This is the horizontal arm that carries a panel handling head, which is turned over about it by hand. Measure forward from the floor of the steel elbow that holds the arm's rear end; its socket has an 89.3 mm bore and is 35 deep.

These go on, the collars and the plate from the front: an index collar, bore 88.4, 19 wide, centred at 443; a 32 wide brake at 516, for an 88.3 journal; and the head's pivot plate at 589, with bronze bushes for the same journal. A collar on each side of the plate, bore 88.5, takes the end thrust. The front one, at 618, must be keyed by two screws with 5.5 mm dog points, coming from the left at 45 degrees above and below level.

Four air tubes, one 6.35 and three 4 mm, come through the elbow and leave upward at 323 through a grommet for a 25 mm hole. Head and panel weigh 24 kg and a hand adds 250 N, both at 535. Dry room, five a year.

The tubes must run inside and the journal is 88.3 mm, so the arm is 3 inch steel tube, 88.9 x 5.5 mm. It is S235, which welds readily into the steel elbow.

At the mouth of the socket the load gives 485 N x 0.5 m = 243 N m. The tube's section modulus is 28,300 mm³, so the stress is 9 N/mm². The load bends the tube by only 0.08 mm, so the journal size sets it, not strength or stiffness.

It is sawn to 652 mm. The front 230 mm is ground to 88.3, which reaches just behind the index collar. The collars and the pivot plate slide over the ground length from the front, and the rest keeps its drawn surface.

Two 5.8 mm holes at 618 take the dog points, so the front collar cannot creep off if its screws merely lose their grip. The points reach 4 mm in, and little more than three turns of an M8 screw draw them out, so both screws must be fitted with thread lock. The 25 mm tube hole is on top at 323, behind the journal, where no bush or collar passes over its edge.

The part in CadQuery (millimetres):

```python
"""Arm. Its front end lies on z = 0 and its elbow end on z = 652, so a place in the brief is 652 - z.
Up is -y; left, seen from the front, is -x."""

import math
import cadquery as cq


def polar(radius, angle, z=0):
    return (radius * math.cos(math.radians(angle)), radius * math.sin(math.radians(angle)), z)


SLAB = 31.75
POST_Y = 628
PIPE_D, PIPE_WALL, PIPE_GROMMET = 88.9, 5.5, 25
JOURNAL_D = 88.3
ARM_JOURNAL = 230
ELBOW_R = 55
ARM_L = 652
ARM_Y = POST_Y - ELBOW_R - ARM_L
BUSH_FLANGE = 1.5

COLLAR_W = 24
END_PLAY = 0.1
SET_SCREW_ANGLES = (135, 225)
COLLAR_OFF = SLAB / 2 + BUSH_FLANGE + END_PLAY + COLLAR_W / 2                              # from the plate's middle
DOG_HOLE = 5.8
ARM_HOSE_Y = 250

# the tube, with its ground journal from z = 0
piece = (
    cq.Workplane("XY")
    .circle(JOURNAL_D / 2)
    .extrude(ARM_JOURNAL)
    .union(cq.Workplane("XY", origin=(0, 0, ARM_JOURNAL)).circle(PIPE_D / 2).extrude(ARM_L - ARM_JOURNAL))
    .cut(cq.Workplane("XY").circle(PIPE_D / 2 - PIPE_WALL).extrude(ARM_L))
)

# hose grommet hole, through the upper wall only
piece = piece.cut(
    cq.Workplane("XZ", origin=(0, -PIPE_D / 2, ARM_HOSE_Y - ARM_Y))
    .circle(PIPE_GROMMET / 2)
    .extrude(-(PIPE_WALL + 3))
)

# set screw holes in the journal
for angle in SET_SCREW_ANGLES:
    mouth = cq.Plane(
        origin=polar(JOURNAL_D / 2, angle, -COLLAR_OFF - SLAB / 2 - ARM_Y),
        xDir=(0, 0, 1),
        normal=polar(-1, angle),
    )
    piece = piece.cut(cq.Workplane(mouth).circle(DOG_HOLE / 2).extrude(PIPE_WALL + 3))

result = piece
```
